Bare wood beside the inner side of a bent knee should never knock on the joint when the leg shifts. Design the lining for that stretch of the board.

- The board is flat toward the leg and bends by 60°. Measure from its corner on the centre line. It is 58 mm wide there, and each edge tapers by 1 in 50 along both arms.
- Its knee is rounded, 120 mm in front and 60 mm behind. Its edges and those of its slots are rounded 1.5 mm.
- Fabric bands cross the board's whole width on the leg side, 107 mm above the corner and 78 mm below it. They run through slots 64 mm long, which must stay open. Adhesive must not reach the bands.
- The leg stands about 7 mm off the board just below the upper band, and 12 mm or more from the corner down.
- Contact is light and sideways. Sweat. Two needed a year.

This is a guard and carries no steady load, so soft sheet will do: 6 mm self-adhesive EVA foam, cut with a knife. At its upper end it nearly fills the 7 mm gap. Lower down it leaves the knee free until the leg moves.

The two bands set its length. Both cross the full width of the board, so I cut the foam straight across, 2 mm short of their slots: 107 − 32 − 2 = 73 mm above the corner and 78 − 32 − 2 = 44 mm below. No narrow strip runs on past a band, where its adhesive could catch the webbing. The slots' ends are rounded too: foam cut level with them would overhang that rounding by 1.5 mm, with bare adhesive beside the band. The 2 mm keep it on flat wood, with 0.5 mm to spare.

Between those cuts the pad follows the board's bent outline, at least 1.5 mm inside the edge, so that it sticks to flat wood and not to the rounding. It has the same 120 and 60 mm radii at the knee. One piece covers the whole bend, which leaves no joint beside the kneecap.

The model, in build123d:

```python
"""Stay knee pad. The origin is the board's corner, on the face away from the leg; x runs forward, z up. The foam starts on the leg side, at y = -9."""

from collections import namedtuple
from functools import cache
from math import atan2, copysign, cos, degrees, radians, sin, tan
from build123d import *

THIGH_LEAN, SHIN_LEAN = 24, 36  # from upright; both knees are locked at their sum
SPLINT_OFFSET, INNER_SPLAY, OUTER_SPLAY = 72, 4.5, 4  # the splints' outer faces at the knee; they open toward the hip
OUTER_AHEAD = 10  # the outer splint's corner stands a little before the inner one's
OUTER_TOE_IN = 3  # it also opens toward the rear, which keeps its lower end off the ankle bone
STAY_AT, STAY_SPLAY, STAY_TOE_IN = (-15, 159, -35), 10.5, 2  # the stay's corner, on the inner side of the right knee
INNER = Pos(0, -SPLINT_OFFSET, 0) * Rot(INNER_SPLAY, 0, 0)
OUTER = Pos(OUTER_AHEAD, SPLINT_OFFSET, 0) * Rot(-OUTER_SPLAY, 0, -OUTER_TOE_IN)
STAY = Pos(STAY_AT) * Rot(-STAY_SPLAY, 0, -STAY_TOE_IN)
THIGH, SHIN = 1, -1
Member = namedtuple("Member", "thigh shin width taper inside_r outside_r end_r side grain grips")
SPINE = Member(226, 342, 60, 1 / 120, 60, 105, 10, 1, THIGH, (132, -207))
INNER_STAY = Member(260, 310, 58, 1 / 50, 60, 120, 15, -1, THIGH, (160, -170))
INNER_SPLINT = Member(230, 246, 58, 1 / 32, 4, 2, 2, 1, SHIN, (132, -132))  # inside corner rounded for the cutter
OUTER_SPLINT = Member(355, 368, 54, 1 / 80, 30, 2, 6, -1, THIGH, (132, -132))
PLY, EDGE_R = 9, 1.5
PAD, PAD_INSET, PAD_GAP = 6, EDGE_R, 1  # EVA foam, cut away wherever a strap passes
BAND_ROOM = 22  # a spine pad is cut away so far past the leg's middle
PAD_BRIDGE = 9  # a splint's pad runs on past a strap within so far of the edge that the leg curves away from
PATCH_R = 3
Tape = namedtuple("Tape", "width slot web lap pull")  # length of its slots, the wood of a web or bar, a sewn lap, and the free end, which has no hooks
BAND = Tape(55, 64, 13, 40, 25)  # white loop-faced webbing that does not stretch
STRAP = Tape(20, 27, 10, 30, 20)  # black loop-faced webbing
Girth = namedtuple("Girth", "along x y r half tilt", defaults=[0])
BANDS = {"Upper thigh": Girth(184, -30, 95, 88, 81), "Lower thigh": Girth(80, -22, 86, 75, 72), "Calf": Girth(-114, -5, 72, 60, 58), "Ankle": Girth(-300, 10, 61, 48, 47)}
STRAPS = {"Top": Girth(330, 32, -1, 86, 85), "Thigh": Girth(198, 31, 1, 82, 73), "Over knee": Girth(53, 20, -1, 61, 60, 11),
          "Under knee": Girth(-55, -18, 1, 58, 57), "Shin": Girth(-200, -6, 2, 51, 47), "Ankle": Girth(-323, 9, 0, 42, 41)}
PAD_CUTS = {INNER_STAY: BANDS.values(), INNER_SPLINT: [STRAPS["Shin"]], OUTER_SPLINT: [STRAPS["Top"], STRAPS["Ankle"]]}  # where a strap leaves no room for foam beside it
FRONT, REAR = 1, -1
Strap = namedtuple("Strap", "tape girth closed edge kept")  # the member that it is closed on, the edge by which the shared slot lies there, and the member that its keeper ties it to
TAPES = {
    **{f"{name} band": Strap(BAND, girth, INNER_STAY, FRONT, SPINE) for name, girth in BANDS.items()},  # the front span is made to measure; the tail draws the leg into it
    "Top strap": Strap(STRAP, STRAPS["Top"], OUTER_SPLINT, REAR, None),
    "Thigh strap": Strap(STRAP, STRAPS["Thigh"], OUTER_SPLINT, FRONT, INNER_SPLINT),
    "Over knee strap": Strap(STRAP, STRAPS["Over knee"], OUTER_SPLINT, FRONT, INNER_SPLINT),
    "Under knee strap": Strap(STRAP, STRAPS["Under knee"], OUTER_SPLINT, REAR, INNER_SPLINT),
    "Shin strap": Strap(STRAP, STRAPS["Shin"], OUTER_SPLINT, REAR, INNER_SPLINT),
    "Ankle strap": Strap(STRAP, STRAPS["Ankle"], OUTER_SPLINT, REAR, None)}
SHELL_BEND = 120


def station(along, bend=0):
    """The plane square to the leg so far from the knee (thigh +, shin -): x forward, z up the leg. With bend the corner is rounded."""
    half, mean = radians(THIGH_LEAN + SHIN_LEAN) / 2, radians(SHIN_LEAN - THIGH_LEAN) / 2
    reach = bend * tan(half)
    part = max(-1, min(1, along / reach)) if bend else (1 if along > 0 else -1)
    lean = mean - part * half
    ahead, up = Vector(cos(lean), 0, -sin(lean)), Vector(sin(lean), 0, cos(lean))
    centre = Vector(cos(mean), 0, -sin(mean)) * (-bend / cos(half))
    return Plane(centre + ahead * bend + up * (along - part * reach), x_dir=ahead, z_dir=up)


def across(y):
    """The upright plane at y, on which a sketch's (x, y) is the unit's (x, z); it faces -y."""
    return Plane.XZ.offset(-y)


def side_view(point):
    return point.X, point.Z


def half_width(member, along):
    return member.width / 2 - member.taper * abs(along)


def on_arm(along, x=0):
    return side_view(station(along).from_local_coords((x, 0, 0)))


def knee_corner(member, way, inset=0):
    """Where the two arms' front (1) or rear (-1) edges meet."""
    half, mean = radians(THIGH_LEAN + SHIN_LEAN) / 2, radians(SHIN_LEAN - THIGH_LEAN) / 2
    reach = way * (member.width / 2 - inset) / (cos(half) - way * member.taper * sin(half))
    return reach * cos(mean), -reach * sin(mean)


def arm_end(member, along, inset=0):
    return [on_arm(along, way * (half_width(member, along) - inset)) for way in (1, -1)]


def outline(member, inset=0):
    corners = [knee_corner(member, 1, inset), *arm_end(member, member.thigh - inset, inset), knee_corner(member, -1, inset), *arm_end(member, inset - member.shin, inset)[::-1]]
    radii = [member.outside_r, member.end_r, member.end_r, member.inside_r, member.end_r, member.end_r]
    with BuildSketch() as sketch:
        Polygon(*corners, align=None)
        for corner, radius in zip(corners, radii):
            fillet(sketch.vertices().sort_by_distance((*corner, 0))[0], radius)
    return sketch.sketch


def place_of(member):
    """In its unit."""
    return {SPINE: Location(), INNER_STAY: STAY, INNER_SPLINT: INNER, OUTER_SPLINT: OUTER}[member]


def strap_plane(girth):
    return Plane(station(girth.along).location * Rot(0, girth.tilt, 0))


@cache
def crossing(member, girth):
    """How far along its own arm a member meets a strap."""
    points = (place_of(member) * station(girth.along + step).location * Pos(0, member.side * PLY / 2, 0) for step in (0, 1))
    here, further = (strap_plane(girth).to_local_coords(point.position).Z for point in points)
    return round(girth.along - here / (further - here))


def crossing_plane(member, girth):
    """On a member's centre line where a strap crosses it: x forward along the strap, z along its slots."""
    return strap_plane(girth._replace(along=crossing(member, girth)))


def crossing_location(member, girth):
    """The same in the side view."""
    plane = crossing_plane(member, girth)
    return Location(side_view(plane.origin), degrees(atan2(plane.x_dir.Z, plane.x_dir.X)))


def keeper_edge(girth):
    """The spine's edge that lies nearer to the leg's middle."""
    return FRONT if girth.x > 0 else REAR


def straps_on(member):
    return [strap for strap in TAPES.values() if member in (strap.closed, strap.kept)]


def edge_at(member, girth, high):
    """Along a strap, from a member's centre line to its edge: at the most (high > 0) or at the least, within so much of the strap's middle."""
    tilt = radians(girth.tilt)
    return half_width(member, crossing(member, girth)) / cos(tilt) + high * (tan(tilt) + member.taper)


def notches(member):
    """Where foam is left out, from an edge inward: the girth, the notch's floor, its edge, its length."""
    if member is SPINE:
        return [(girth, girth.x - keeper_edge(girth) * (girth.r - girth.half + BAND_ROOM), keeper_edge(girth), BAND.slot) for girth in BANDS.values()]
    return [(girth, -edge * (member.width if girth in PAD_CUTS[member] else edge_at(member, girth, -tape.width / 2) - PAD_BRIDGE), edge, tape.slot)
            for tape, girth, _, edge, _ in straps_on(member)]


member = INNER_STAY
along = 0
slot_room = 2  # the foam stops so far short of a slot's end, clear of its rounded edge

with BuildPart() as piece:
    with BuildSketch(mode=Mode.PRIVATE) as sheet:
        add(outline(member, PAD_INSET))
        for girth, floor, edge, length in notches(member):
            with Locations(crossing_location(member, girth) * Pos(floor + edge * member.width, 0)):
                RectangleRounded(2 * member.width, length + 2 * slot_room, PATCH_R, mode=Mode.SUBTRACT)
    with BuildSketch(across(member.side * PLY)):
        add(sheet.faces().sort_by_distance(on_arm(along))[0])
    extrude(amount=PAD, dir=(0, member.side, 0))
    if member is not INNER_STAY:
        split(bisect_by=station(0, SHELL_BEND).offset(copysign(PAD_GAP / 2, along)), keep=Keep.TOP if along > 0 else Keep.BOTTOM)

result = piece.part
```
